To stop vibration from creeping the screw of a hand-wound stage, something must rub lightly on its journal. This part does the rubbing.

Radial distances are from the screw's axis:
- The journal is stainless, 4.98 mm across, and turns slowly by hand.
- It lies in an 8 mm bore. A radial hole enters that bore: plain, 3.3 mm across, from 4.0 to 4.7 mm, and threaded M4 further out, with a 3.3 mm core.
- The part is dropped in through the thread.
- A rubber disc 3 mm across presses on its back with about 20 N. The disc belongs in the threaded part.
- Along the journal there is 6 mm of room.

It must not score the journal and gets no regular oil. We use 1,500 a year.

Acetal rubs on a stainless journal without scoring it and needs no oil. A plain cylinder is enough, so the pad is turned and parted off rod.

At 3.2 mm across it passes the 3.3 mm thread core and still fits closely in the plain end of the hole. The journal's surface is 2.49 mm from the axis, so a length of 2.2 mm brings the pad's back to 4.69 mm, just where the thread begins. The rubber disc then lies wholly in the threaded part.

Of that length, 1.5 mm crosses the open bore and only 0.7 mm is guided. That is short, but the pad is trapped between journal and disc. The end faces are flat and alike, so it can go in either way up.

The model, in OpenSCAD:

```openscad
// Drag pad. z = 0 is the face on the journal, 2.49 mm from the screw's axis; z points outward.

$fn = 96;

pad_d = 3.2;
pad_l = 2.2;

cylinder(d = pad_d, h = pad_l);
```
